Three of these a year surround the stern propeller of an underwater vehicle, guide its flow and guard its blades. The motor pod it sits on has a flat shoulder, 68 across with four M4 threads on a 55 circle, which is the datum; a nose 42 across stands out 22 aft of it, with two small grease vents at 13.5 that must stay open to the sea, and the 132 mm propeller turns round a plane at 48. A replaceable wear ring, 141.6 outside and 136 inside, lies from 30 to 80, goes in from aft and is held by two M4 screws from starboard at 52; the duct may have to carry the full thrust of 140 N in sandy seawater.

A duct, four struts and a hub in one piece suit sintering in PA12, built standing on the axis, with no mould.

The ring is 160 outside, 136 inside and 106 long. It starts 5 ahead of the shoulder and has a rounded entry; the tail thins toward its edge. Behind 30 the inside is opened to 142, so the wear ring slides in from aft and takes the sand at the blade tips.

The struts are 6 thick across the flow and 19 long, and stand ahead of the blades. If they carry all 140 N, each has 35 N over 38 mm, or 1.3 N m. That is about 4 MPa.

The hub tapers from 68 to 48. Its bore is 42.5, so a 0.25 gap round the nose keeps the vents open. Four M4 screws clamp 6 mm of nylon. The two side screws run in heat-set inserts, sunk 1.5 below the surface, and their ends hold the wear ring.

The model, in build123d:

```python
"""Duct. z runs aft along the shaft, and the pod's shoulder, the datum, lies at z = 130; x points down and y to starboard."""

import math
from build123d import *

POD_SHOULDER = 130
POD_SHOULDER_D = 68
POD_END = 152
POD_NOSE_D = 42
DUCT_D = 160
DUCT_BORE = 136
DUCT_FROM = 125
DUCT_L = 106
DUCT_PCD = 55
WEAR_SCREW_AT, WEAR_SCREW_ANGLES, WEAR_SCREW_SUNK = 182, (72, 81), 1.5  # the pair of screw heads on the duct's starboard side
WEAR_RING_D = 142
WEAR_RING_FROM = 160
DUCT_INSERT_D = 5.6
DUCT_INSERT_L = 4.7
CLEARANCE = {3: 3.4, 4: 4.5, 5: 5.5, 6: 6.6, 8: 9}  # ISO 273 medium
ON_BASE = (Align.CENTER, Align.CENTER, Align.MIN)


def sin(degrees):
    return math.sin(math.radians(degrees))


def cos(degrees):
    return math.cos(math.radians(degrees))


def facing(at, normal):
    """A place on a face: its z is the face's outward normal."""
    return Plane(at, z_dir=normal).location


def bolt_circle(pcd, count, z, start=45, up=1):
    return [facing((pcd / 2 * cos(a), pcd / 2 * sin(a), z), (0, 0, up)) for a in (start + 360 * k / count for k in range(count))]


def outline(points, radii=None):
    """A face through corner points; radii rounds the corners that it names by index."""
    with BuildSketch() as sketch:
        Polygon(*(points if sum(a[0] * b[1] - a[1] * b[0] for a, b in zip(points, points[1:] + points[:1])) > 0 else points[::-1]), align=None)
        for index, radius in (radii or {}).items():
            fillet(sketch.vertices().sort_by_distance((*points[index], 0))[0], radius)
    return sketch.sketch


def lathe_section(profile, radii=None):
    """Half the section of a round piece, from (diameter, z) corners."""
    return Plane.XZ * outline([(d / 2, z) for d, z in profile], radii)


def key_outline(length, width):
    """A round-ended key along z, seen from +x."""
    with BuildSketch(Plane.YZ) as key:
        SlotOverall(length, width, rotation=90)
    return key.sketch


def strut(r0, r1, at, chord, thickness):
    with BuildPart() as bar:
        extrude(Pos(r0, 0, at) * key_outline(chord, thickness), r1 - r0)
    return bar.part


DUCT_SCREWS = bolt_circle(DUCT_PCD, 4, POD_SHOULDER + 6)
WEAR_SCREWS = [Rot(0, 0, angle) * facing((DUCT_D / 2 - WEAR_SCREW_SUNK, 0, WEAR_SCREW_AT), (1, 0, 0)) for angle in WEAR_SCREW_ANGLES]
DUCT_WALL = (DUCT_D - DUCT_BORE) / 2


def duct_section():
    z0, z1 = DUCT_FROM, DUCT_FROM + DUCT_L
    return lathe_section([(DUCT_BORE + 10, z0), (DUCT_D, z0), (DUCT_D, z1 - 16), (DUCT_BORE + 14, z1), (DUCT_BORE + 8, z1), (DUCT_BORE, z1 - 32), (DUCT_BORE, z0 + 22)],
                         {0: 3, 1: 4, 2: 30, 3: 1.2, 4: 1.2, 5: 60, 6: 40})


with BuildPart() as duct:
    revolve(duct_section(), Axis.Z)
    with Locations((0, 0, WEAR_RING_FROM)):
        Cylinder(WEAR_RING_D / 2, DUCT_L, align=ON_BASE, mode=Mode.SUBTRACT)
    with Locations(*WEAR_SCREWS):
        Hole(CLEARANCE[4] / 2, DUCT_WALL)
        Hole(DUCT_INSERT_D / 2, DUCT_INSERT_L + 1)
        Cylinder(4.2, 2 * WEAR_SCREW_SUNK, align=ON_BASE, mode=Mode.SUBTRACT)
    revolve(lathe_section([(0, POD_SHOULDER), (POD_SHOULDER_D, POD_SHOULDER), (POD_SHOULDER_D - 2, POD_SHOULDER + 6), (48, POD_END), (0, POD_END)]), Axis.Z)
    for turn in range(0, 360, 90):
        add(Rot(0, 0, turn) * strut(POD_NOSE_D / 2, DUCT_BORE / 2 + 7, (POD_SHOULDER + POD_END) / 2, 19, 6))
    Hole(POD_NOSE_D / 2 + 0.25, 2 * POD_END)
    with Locations(*DUCT_SCREWS):
        Hole(CLEARANCE[4] / 2, 7)
        Cylinder(4, 20, align=ON_BASE, mode=Mode.SUBTRACT)

result = duct.part
```
